Design the left outer wall of a TV cabinet. It carries the top and one door. Datum: the lower front corner of its inner face.

- Top, 340 mm up: connector bolts for standard 15 mm cams, centred 30 mm from the joint, at 60.5 and 300.5 mm back; 6 mm dowels at 92.5 and 268.5.
- Floor panel: 6 mm dowels at 60.5 and 300.5 mm back; 4 mm screws, 25 mm into the wall, at 92.5 and 332.5.
- Back panel: 3 mm thick, centred 362.5 mm back, reaching 4.5 mm past the inner face over the full height.
- Two hinge plates, centred 73.5 and 265.5 mm up, each with two 3.5 mm screws 32 mm apart vertically, 52 mm back.

Top and floor are 381 mm deep and stand 2 mm proud of this wall at front and back. The television may put 200 N on this wall, and a leaned-on door pulls the upper hinge forward with 237 N. Indoor use; 5,000 a year.

Most of this wall's work is holding fittings, so the board must take screws and bores in both face and edge. I choose 15 mm MDF, sawn to 377 x 340 mm, bored and grooved on a router, edge-bored and lacquered.

The cam bores are 15 mm across and 12 mm deep in the inner face. That leaves 3 mm of board, so the outside stays plain. An 8 mm bore from the top edge lets each bolt's head into its cam. Dowels beside the cams take the sideways load.

The upper hinge's 237 N runs along the face, so its two screws work mainly in shear, at about 119 N each. Their pilots are 12 mm deep.

The back's groove is 5 mm deep and 3.6 mm wide, and runs the full height so that the back can slide in from the end. Nearly 13 mm of board remains behind it.

The model, in FreeCAD:

```python
"""Left side.

The origin is the middle of the board: x points to the inner face, y to the back, z up.
The brief's datum, the lower front corner of the inner face, lies at (7.5, -188.5, -170).
"""

import FreeCAD as App
import Part
from FreeCAD import Vector

DEPTH = 381
T = 15
INNER_H, INNER_D = 340, 361
REVEAL = 2  # top and bottom stand proud of the uprights
CAM_PITCH, GRID = 240, 32  # two cams a joint, each with a dowel one grid step away
BACK_T = 3
GROOVE_W = 3.6
GROOVE_DEPTH = 5
SIDE_SCREWS_Y = (-96, 144)  # the rear one ties the side to the bottom where the back bears
TOP_GAP = 3.5
FLOOR_GAP = 2.5
HINGE_PITCH = 192
PLATE_BACK = 37
CAM_D = 15
CAM_REACH = 30
DOWEL_D = 6
# bores: diameter, depth
CAM_BORE = (CAM_D, 12)
SHANK_BORE = (8, CAM_REACH - 4)
EDGE_DOWEL = (DOWEL_D, 20)
SCREW_PILOT = (2.8, 27)
PLATE_PILOT = (2.5, 12)
SIDE_D = DEPTH - 2 * REVEAL
FRONT = -SIDE_D / 2
MID_Y = FRONT + INNER_D / 2
BACK_Y = FRONT + INNER_D + BACK_T / 2
DOOR_Z = (FLOOR_GAP - TOP_GAP) / 2


def pair(pitch, middle=0):
    return middle - pitch / 2, middle + pitch / 2


def inner_bore(y, z, diameter, depth):
    return Part.makeCylinder(diameter / 2, depth, Vector(T / 2, y, z), Vector(-1, 0, 0))


def top_bore(y, diameter, depth):
    return Part.makeCylinder(diameter / 2, depth, Vector(0, y, INNER_H / 2), Vector(0, 0, -1))


def bottom_bore(y, diameter, depth):
    return Part.makeCylinder(diameter / 2, depth, Vector(0, y, -INNER_H / 2), Vector(0, 0, 1))


DOWEL_PITCH = CAM_PITCH - 2 * GRID

cams = [(y, INNER_H / 2 - CAM_REACH) for y in pair(CAM_PITCH, MID_Y)]
plates = [(FRONT + T + PLATE_BACK, z) for hinge in pair(HINGE_PITCH, DOOR_Z) for z in pair(GRID, hinge)]

groove = Part.makeBox(
    GROOVE_DEPTH, GROOVE_W, INNER_H, Vector(T / 2 - GROOVE_DEPTH, BACK_Y - GROOVE_W / 2, -INNER_H / 2)
)

# inner face: cams and hinge plates
bores = [inner_bore(y, z, *CAM_BORE) for y, z in cams]
bores += [inner_bore(y, z, *PLATE_PILOT) for y, z in plates]
# top edge: cam bolts and dowels
bores += [top_bore(y, *SHANK_BORE) for y in pair(CAM_PITCH, MID_Y)]
bores += [top_bore(y, *EDGE_DOWEL) for y in pair(DOWEL_PITCH, MID_Y)]
# bottom edge: dowels and screws
bores += [bottom_bore(y, *EDGE_DOWEL) for y in pair(CAM_PITCH, MID_Y)]
bores += [bottom_bore(y, *SCREW_PILOT) for y in SIDE_SCREWS_Y]

side = Part.makeBox(T, SIDE_D, INNER_H, Vector(-T / 2, FRONT, -INNER_H / 2)).cut(groove)
for bore in bores:
    side = side.cut(bore)

result = side.removeSplitter()
Part.show(result)
```
